This part joins a strain wave gear to the outer ring of a robot's elbow bearing and keeps the grease in. Take the bearing's rear face as zero, with heights towards the motor. The outer ring is 95 mm across, its last 10 mm stand free of the arm, and eight M4 screws on an 83 mm circle (heads 7 mm, first at 22.5°) clamp everything to the arm. The gear's toothed ring, 70 mm across and 7.5 mm thick, must end at 30.8 mm. It is held by twelve M3 screws on a 62 mm circle, first at 15°, put in from the bearing's side. The motor flange seats at 44.5 mm with a 56 mm pilot, 6 mm long, and four M3 screws on a 67 mm circle, first at 0°. All these screws are class 12.9 and go in with threadlocker, which also seals the holes that run through. Peak torque is 56 N m. Gear and bearing must run concentric. 1,000 a year.

Concentricity decides the shape: the 95, 70 and 56 mm bores get smaller from the bearing's end, so one chucking on the lathe cuts them all. I turn the part from 6061 bar.

A skirt reaches 5 mm over the bearing ring to centre it. Behind it an 11 mm flange takes the eight M4 screws. The body is 75 mm across, which clears their heads by 0.5 mm and leaves a 2.5 mm wall round the toothed ring.

The ring seats on a 13.7 mm floor, threaded through for the twelve M3. At 3 kN each and 0.15 friction they hold 12 × 3,000 × 0.15 × 0.031 = 167 N m, three times the peak. The motor flange's threads are blind, 8.5 mm deep.

A counterbore 75 mm across and 1.6 mm deep takes a 2 mm O-ring against the bearing's face, squeezed by 0.4 mm.

CAD program (OpenSCAD, mm):

```openscad
// Housing of J2, the elbow. The motor is toward +z; the bearing's rear face, the brief's zero, lies at z = 35.

$fn = 96;
eps = 0.01;

PITCH = 0.5;      // M3
CLEARANCE = 4.5;  // M4
DRILL_PAST = 2;   // drilled hole under a blind thread
LEAD_IN = 0.5;
BEARING_Z = 20;
BEARING_W = 15;
BEARING_SEAT = 5;
CASE_Z = BEARING_Z + BEARING_W;
CUP_Z = 37;
SKIRT_Z = 46;
CASE_END = 79.5;
MOTOR_Z = 89.5;

// strain wave cup set with its crossed roller bearing
spline_d = 70;
spline_w = 7.5;
spline_pcd = 62;
cup_length = 21.3;
screw = 3;
screw_l = 16;
bearing_d = 95;
outer_pcd = 83;
case_d = 75;
pilot_d = 56;  // passes the long axis of the wave generator
flange_pcd = 67;

spline_z = CUP_Z + cup_length;
flange_thread = screw_l - (MOTOR_Z - CASE_END) + 2.5;

CASE_RING = 2;
rim = bearing_d / 2 + 2.5;
body = case_d / 2;
floor_z = spline_z + spline_w;
ring = spline_d / 2 + 0.5 + CASE_RING;

// (radius, z) corners; a third number on a corner is its chamfer
case_profile = [
    [bearing_d / 2, CASE_Z - BEARING_SEAT, LEAD_IN],
    [rim, CASE_Z - BEARING_SEAT, LEAD_IN],
    [rim, SKIRT_Z, LEAD_IN],
    [body, SKIRT_Z],
    [body, CASE_END, LEAD_IN],
    [pilot_d / 2, CASE_END, 0.8],
    [pilot_d / 2, floor_z],
    [spline_d / 2, floor_z],
    [spline_d / 2, CASE_Z + 1.6, 0.3],
    [ring, CASE_Z + 1.6],
    [ring, CASE_Z],
    [bearing_d / 2, CASE_Z]
];

function xy(p) = [p[0], p[1]];

// The point at a distance from a corner toward its neighbour.
function toward(here, there, distance) =
    here + distance * (there - here) / norm(there - here);

// The points of a half section, with its chamfers.
function chamfered(profile) =
    let (n = len(profile))
    [for (i = [0 : n - 1])
        let (corner = profile[i], here = xy(corner))
        each len(corner) > 2
            ? [for (k = [n - 1, 1]) toward(here, xy(profile[(i + k) % n]), corner[2])]
            : [here]];

module circle_of(pcd, count, start = 0) {
    for (k = [0 : count - 1])
        rotate([0, 0, start + 360 * k / count])
            translate([pcd / 2, 0, 0])
                children();
}

// A hole down from z = 0.
module bore(d, depth) {
    translate([0, 0, -depth])
        cylinder(d = d, h = depth + eps);
}

// A blind thread with its drilled hole.
module tap(d, depth) {
    bore(d, depth);
    bore(d - PITCH, depth + DRILL_PAST);
}

module case() {
    difference() {
        rotate_extrude($fn = 192)
            polygon(chamfered(case_profile));

        // spline screws
        translate([0, 0, CASE_END])
            circle_of(spline_pcd, 12, 15)
                bore(screw, CASE_END - floor_z + eps);

        // flange screws
        translate([0, 0, CASE_END])
            circle_of(flange_pcd, 4)
                tap(screw, flange_thread);

        // outer bearing screws
        translate([0, 0, SKIRT_Z])
            circle_of(outer_pcd, 8, 22.5)
                bore(CLEARANCE, SKIRT_Z - CASE_Z + eps);
    }
}

case();
```
